A three-phase transformer core needs its end legs. Each carries a coil and leads 10.2 mWb of peak flux at 60 Hz between a lower and an upper yoke.

- The yokes' window edges are 326 apart. Both yokes are 66 high and 102 deep, mitred at 45° at their ends, longest at the outside.
- They are built in packs 3 thick, shifted 4 to and fro along their length, so the mitre lines alternate.
- The coil's tube, 68 x 114 inside, is lowered over the leg before the upper yoke is closed. Wedges fill the space at front and rear.

Keep under 1.7 T, with low loss and little hum. The coil around it runs at 190 °C on average. Make 6,000 a year.

The leg is a stack of sheared sheets of grain-oriented steel, 0.3 thick, with the grain running up the leg as the flux does. At 66 wide it slides into the 68 tube with 1 to spare on each side. At 102 deep it matches the yokes and leaves 6 at front and rear for wedges. About 64.5 cm² of that is steel, so 10.2 mWb gives 1.59 T.

Both ends are cut at 45°, 326 long on the window side and 458 outside, to meet the yokes' mitres.

The packs are 3 thick like the yokes' and shift 4 up and down. On a 45° joint that moves the mitre line just as far as the yokes' sideways shift does, so every pack still meets its partner while its neighbours bridge the joint. Plain sheared strip needs no holes, and the whole section carries flux.

CAD program (build123d, mm):

```python
"""Outer leg."""

from build123d import *

both = (-1, 1)
leg_w = 66
stack = 102
pack_t = 3
joint_shift = 4
winding_h, margin, yoke_gap = 250, 12, 26
coil_h = winding_h + 2 * margin
window_h = coil_h + 2 * yoke_gap


def core_packet(outline):
    """Packs of sheets, shifted to and fro so that each laps the joints of its neighbours. The outline is a function of the shift."""
    with BuildPart() as packet:
        for first, s in enumerate(both):
            with BuildSketch(*[Plane.XY.offset(k * pack_t - stack / 2) for k in range(first, stack // pack_t, 2)]):
                Polygon(*outline(s * joint_shift), align=None)
            extrude(amount=pack_t)
    return packet.part


half, end = leg_w / 2, window_h / 2
corners = [(-half, -end), (half, -end - leg_w), (half, end + leg_w), (-half, end)]

result = core_packet(lambda shift: [(x, y - shift) for x, y in corners])
```
